Inside a small satellite, electronics boxes stand in two columns, and this ring carries one group of them, up to 1.3 kg at 42 g, into the two side frames. From the satellite's middle (x 0, y 0) the group's M3 screws are at (11.14, -36.2), (11.14, 37.5) and (96.86, ±40); the frames bear on the edges at y ±45.5, with M2.5 screws at x 6, 20 and 93 and 2.5 mm dowels at x 13 and 86, which fit a close hole and a slot along x, in that order, in one frame and stand in 2.8 mm holes in the other, filled with epoxy once the rails are squared; a narrow cover lies at x 110.15, with M2.5 screws at y ±36.5; M2.5 standoffs screw in at (9.5, ±26) and (101, ±24); and the rails' inner corners are at x 104.65, y ±41.5. Leads must pass between the columns and behind the narrow cover, and we need sixteen rings a year.

The load is 1.3 × 42 × 9.81 = 536 N. Along the rails, four dowels take it in shear at 134 N each, or 27 MPa, and the screws only clamp. The ring is milled from 6061-T6 plate, 6 mm high, which leaves 1.75 mm above and below a dowel.

An 84 × 82 mm window takes out most of the weight. Its corners have an 18 mm radius for a reason: a square corner would swallow the M3 screw places at x 96.86, and at x 20 it would leave 4.5 mm of metal for a thread 6 mm deep.

Recesses 68 and 62 mm wide at the two ends let the leads past. The outer corners are cut back 0.2 mm from the rails, with a round relief for the rail's edge.

The model, in build123d:

```python
"""Stack ring. x is counted from the satellite's middle."""

from build123d import *

WIDTH = 226.3
DEPTH = 100
RAIL = 8.5
RAIL_X, RAIL_Y = WIDTH / 2 - RAIL, DEPTH / 2 - RAIL  # inner faces of the rails
COVER, WEB = 1, 3.5
RING_HIGH, RING_X, RING_Y = 6, (1, WIDTH / 2 - 3), DEPTH / 2 - COVER - WEB
RING_WINDOW, RING_WINDOW_AT, RING_WINDOW_ROUND = (84, 82), 56, 18
CHANNEL, SIDE_CHANNEL, CHANNEL_ROUND = (12, 68), (13, 62), 3.5  # harness ways
RING_SCREW_X, RING_DOWEL_X = (6, 93), (13, 86)
DOWEL_IN = 3.5
RING_TAP = (6, 7.5)
GAP = 0.1
PITCH = {2: 0.4, 2.5: 0.45, 3: 0.5}
STACK_X = 54
STACK_HOLES = [(42.86, -40), (42.86, 40), (-42.86, -36.2), (-42.86, 37.5)]  # PC/104, seen from above
HINGE_X = 56.5
HINGE_SCREW = 36.5
PIN_PRESS = 2.48
END_SCREW_OUT, END_SCREW_IN = (101, 24), (9.5, 26)
BELOW = (Align.CENTER, Align.CENTER, Align.MAX)
SIDES = (-1, 1)


def drill(d, depth):
    """A hole down from each active location."""
    Cylinder(d / 2, depth, align=BELOW, mode=Mode.SUBTRACT)


def tap(d, depth):
    """A blind thread, with its core hole two pitches deeper."""
    drill(d, depth)
    drill(d - PITCH[d], depth + 2 * PITCH[d])


def holes(d, places):
    with Locations(*places):
        Circle(d / 2, mode=Mode.SUBTRACT)


def span(x, y, radius=0.0, mode=Mode.ADD):
    """A rectangle between two x and two y."""
    with Locations(((x[0] + x[1]) / 2, (y[0] + y[1]) / 2)):
        size = abs(x[1] - x[0]), abs(y[1] - y[0])
        RectangleRounded(*size, radius, mode=mode) if radius else Rectangle(*size, mode=mode)


def facing(at, normal):
    return Plane(origin=at, z_dir=normal).location


RING_SIDE_HOLES = (RING_SCREW_X[0], HINGE_X - HINGE_SCREW, RING_SCREW_X[1])
RING_STANDOFFS = [(x, j * y) for x, y in (END_SCREW_OUT, END_SCREW_IN) for j in SIDES]
RING_DOWELS = [facing((x, side * RING_Y, 0), (0, side, 0)) for side in SIDES for x in RING_DOWEL_X]

with BuildPart() as ring:
    with BuildSketch():
        span(RING_X, (-RING_Y, RING_Y))
        with Locations((RING_WINDOW_AT, 0)):
            RectangleRounded(*RING_WINDOW, RING_WINDOW_ROUND, mode=Mode.SUBTRACT)
        RectangleRounded(*CHANNEL, CHANNEL_ROUND, mode=Mode.SUBTRACT)
        with Locations((RING_X[1], 0)):
            RectangleRounded(*SIDE_CHANNEL, CHANNEL_ROUND, mode=Mode.SUBTRACT)
        for side in SIDES:  # room for the rails, with a relief for their corners
            span((RAIL_X - 2 * GAP, WIDTH), (side * (RAIL_Y - 2 * GAP), side * DEPTH), mode=Mode.SUBTRACT)
            holes(3.4, [(RAIL_X + 0.7, side * (RAIL_Y + 0.7))])
        holes(3, [(STACK_X + x, y) for x, y in STACK_HOLES])
        holes(2.5, RING_STANDOFFS)
    extrude(amount=RING_HIGH / 2, both=True)
    with Locations(*[facing((x, side * RING_Y, 0), (0, side, 0)) for x in RING_SIDE_HOLES for side in SIDES]):
        tap(2.5, RING_TAP[0])
    with Locations(*[facing((RING_X[1], side * HINGE_SCREW, 0), (1, 0, 0)) for side in SIDES]):
        tap(2.5, RING_TAP[1])
    with Locations(*RING_DOWELS):
        drill(PIN_PRESS, DOWEL_IN + 1)

result = ring.part
```
